This collar holds the rear end of a cover sleeve that lies over a pole's main tube. Crews will carry the pole by that sleeve.

Datum: the tube's axis and the collar's rear face, looking forwards.
- Tube: 57 mm outside, running straight through. The collar must grip it and come off for service.
- Sleeve: 74 mm outside, 1.5 mm wall. It enters from the front and ends 26 mm ahead of the rear face, with 8 mm held.
- Two M4 studs pass lengthwise, 28.6 mm to the right of the axis, one 16.5 mm above it and one 16.5 mm below. On each, an 8 mm spacer presses on the rear face.
- Tools reach it from the upper right.

Allow 125 N in any direction. Outdoor use. 120 a year.

A split ring, milled from a 6061-T6 block, does all three jobs in one piece.

The bore is 57.1 mm, so it slides on and needs little closing. A 3 mm slit runs up through a lug, and one M5 screw closes it. The screw sits 13 mm from the rear face, the middle of the 26 mm that grips the tube, so the ring closes evenly.

The front has a recess 74.2 mm across and 8 mm deep for the sleeve. An outside of 78 mm leaves 1.9 mm of wall round it, and also covers the spacers, which reach 37 mm from the axis.

The stud holes are 4.5 mm. They leave 2.2 mm of metal to the bore, enough because the studs only pass through. The lug blends into the ring with a 5.3 mm radius, just over the 5 mm of a standard 10 mm cutter, so that the cutter can sweep round it.

CAD program (build123d, mm):

```python
"""Rear coupling collar."""

from collections import namedtuple
from math import acos, cos, degrees, radians, sin, sqrt, tan
from build123d import *

SLIP = 0.1  # play of a clamp or pilot, on the diameter
TUBE_PLAY = 0.2
SLIT = 3
EDGE = 0.5  # lead-in and edge break
R_SMALL = 3.2
R_MID = 5.3
MAIN_D = 57
COUPLING_COLLAR_D = 78
COUPLING_COLLAR_W = 34
COUPLING_RECESS = 8
SLEEVE_D = 74
STAY_R = 33
STAY_ANGLES = (150, 210)
LUG_LAND = 6.5
METRIC = {2.5: (0.45, 2.9, 5), 3: (0.5, 3.4, 6), 4: (0.7, 4.5, 7.5), 5: (0.8, 5.5, 9.5), 6: (1, 6.6, 11), 8: (1.25, 9, 14), 12: (1.75, 13.5, 20)}
DRILL_POINT = 140
X, Y, Z = Vector(1, 0, 0), Vector(0, 1, 0), Vector(0, 0, 1)
Drilling = namedtuple("Drilling", "kind at along d depth blind pitch")


def drilled(at, along, d, depth, blind=False):
    return Drilling("drill", Vector(at), along, d, depth, blind, 0)


def tapped(at, along, d, depth, blind=False, pitch=None):
    return Drilling("tap", Vector(at), along, d, depth, blind, pitch or METRIC[d][0])


def sunk(at, along, d, depth):
    return Drilling("sink", Vector(at), along, d, depth, True, 0)


def clearance(at, along, m, depth, sink=0):
    """A screw's way through a piece, its head sunk by so much."""
    return [drilled(at, along, METRIC[m][1], depth), *([sunk(at, along, METRIC[m][2], sink)] if sink else [])]


def pilot(hole):
    """Diameter and full depth of the drill that starts a hole."""
    if hole.kind == "tap":
        return round(hole.d - hole.pitch + 0.001, 1 if hole.d > 3 else 2), hole.depth + 2 * hole.pitch
    if hole.kind == "ream":
        return round(hole.d - (0.2 if hole.d < 13 else 0.5), 1), hole.depth + 0.6
    return hole.d, hole.depth


def cut_holes(holes):
    tools = []
    for hole in holes:
        mouth = Plane(hole.at, z_dir=hole.along)
        if hole.kind == "cone":
            tools.append(Solid.make_cone(hole.d / 2, 0, hole.depth, mouth))
        elif hole.blind and hole.kind != "sink":
            d, depth = pilot(hole)
            point = d / 2 / tan(radians(DRILL_POINT / 2))
            rim = [(0, 0), (hole.d / 2, 0), (hole.d / 2, hole.depth), *([(d / 2, hole.depth), (d / 2, depth)] if d < hole.d else []), (0, depth + point)]
            tools.append(mouth * Solid.revolve(Face(Wire.make_polygon([(r, 0, z) for r, z in rim])), 360, Axis.Z))
        else:
            tools.append(Solid.make_cylinder(hole.d / 2, hole.depth, mouth))
    for tool in tools:
        add(tool, mode=Mode.SUBTRACT)


def belt(*wheels):
    """The outline that runs anticlockwise round circles (x, y, radius): no radius is a corner, a negative one an inside bend."""
    wheels = [(Vector(w[0], w[1]), w[2] if len(w) > 2 else 0) for w in wheels]
    runs, edges = [], []
    for (a, ra), (b, rb) in zip(wheels, wheels[1:] + wheels[:1]):
        out = (b - a).normalized().rotate(Axis.Z, -degrees(acos((ra - rb) / (b - a).length)))
        runs.append((a + out * ra, b + out * rb))
    for (p, q), (following, _), (_, r) in zip(runs, runs[1:] + runs[:1], wheels[1:] + wheels[:1]):
        edges += [Edge.make_line(p, q), *([Edge.make_tangent_arc(q, q - p, following)] if r else [])]
    return Face(Wire(edges))


def prism(face, axis, start, end, mode=Mode.ADD):
    """Extrudes an outline drawn in (y, z), (x, z) or (x, y) along the third axis."""
    plane, way = {"X": (Plane.YZ, X), "Y": (Plane.XZ, Y), "Z": (Plane.XY, Z)}[axis]
    extrude(Pos(way * start) * (plane * face), end - start, dir=way, mode=mode)


def block(xs, ys, zs, mode=Mode.ADD):
    low, high = zip(*map(sorted, (xs, ys, zs)))
    add(Solid.make_box(*(b - a for a, b in zip(low, high)), Plane(low)), mode=mode)


def rod(at, along, d, length, mode=Mode.ADD):
    add(Solid.make_cylinder(d / 2, length, Plane(Vector(at), z_dir=along)), mode=mode)


def round_face(d, at=(0, 0)):
    return Pos(*at) * Face(Wire.make_circle(d / 2))


def lug_root(d, half, blend):
    """Where the flank of a lug leaves its blend with the ring, from the axis."""
    return sqrt((d / 2 + blend) ** 2 - (half + blend) ** 2)


def lugged(d, blend, *lugs):
    """A ring's outline with lugs (direction in degrees, half width, reach, corner radius), blended into it."""
    with BuildSketch(mode=Mode.PRIVATE) as outline:
        Circle(d / 2)
        for angle, half, reach, corner in lugs:
            root = lug_root(d, half, blend)
            tips = [(reach - corner, side * (half - corner), corner) for side in (-1, 1)]
            foot = d / 2 / (d / 2 + blend)
            with BuildSketch(mode=Mode.PRIVATE) as lug:
                add(belt((0, -half), *tips, (0, half)))
                Polygon((0, 0), (root * foot, -(half + blend) * foot), (root, -half - blend), (root, half + blend), (root * foot, (half + blend) * foot), align=None)
                with Locations((root, half + blend), (root, -half - blend)):
                    Circle(blend, mode=Mode.SUBTRACT)
            add(lug.sketch.rotate(Axis.Z, angle))
    return outline.sketch.face()


def pinch(x, z, half, m, sink=0):
    """Holes of a screw across a slit in the plane y = 0, its head on the -Y side."""
    run = half + 8
    return [*clearance((x, -run, z), Y, m, run, sink and run - half + sink), tapped((x, 0, z), Y, m, run)]


def polar(r, angle):
    return r * cos(radians(angle)), r * sin(radians(angle))


def split_collar(bore, d, width, screw_z, half, holes, blend=R_SMALL):
    side = 1 if screw_z > 0 else -1
    reach = abs(screw_z) + LUG_LAND
    with BuildPart() as collar:
        prism(lugged(d, blend, (90 * side, half, reach, 4)) - round_face(bore + SLIP), "X", 0, width)
        chamfer(collar.edges().filter_by(Plane.YZ), EDGE)
        block((0, width), (-SLIT / 2, SLIT / 2), (0, side * reach), Mode.SUBTRACT)
        cut_holes(holes)
    return collar.part


COLLAR_LUG_HALF = 11
STAYS = [polar(STAY_R, angle) for angle in STAY_ANGLES]
COUPLING_PINCH_Z = COUPLING_COLLAR_D / 2 + 5


def stay_holes(x, way, depth):
    return [drilled((x, *p), way, METRIC[4][1], depth) for p in STAYS]


def coupling_holes(way):
    """way: along X from the collar's plain face to its recess."""
    face = COUPLING_COLLAR_W * (way > 0)
    return [*pinch(COUPLING_COLLAR_W / 2 - way * COUPLING_RECESS / 2, COUPLING_PINCH_Z, COLLAR_LUG_HALF, 5, sink=1), *stay_holes(face, X * -way, COUPLING_COLLAR_W)]


way = 1

with BuildPart() as collar:
    add(split_collar(MAIN_D, COUPLING_COLLAR_D, COUPLING_COLLAR_W, COUPLING_PINCH_Z, COLLAR_LUG_HALF, coupling_holes(way), R_MID))
    rod((COUPLING_COLLAR_W * (way > 0), 0, 0), X * -way, SLEEVE_D + TUBE_PLAY, COUPLING_RECESS, Mode.SUBTRACT)

result = collar.part
```
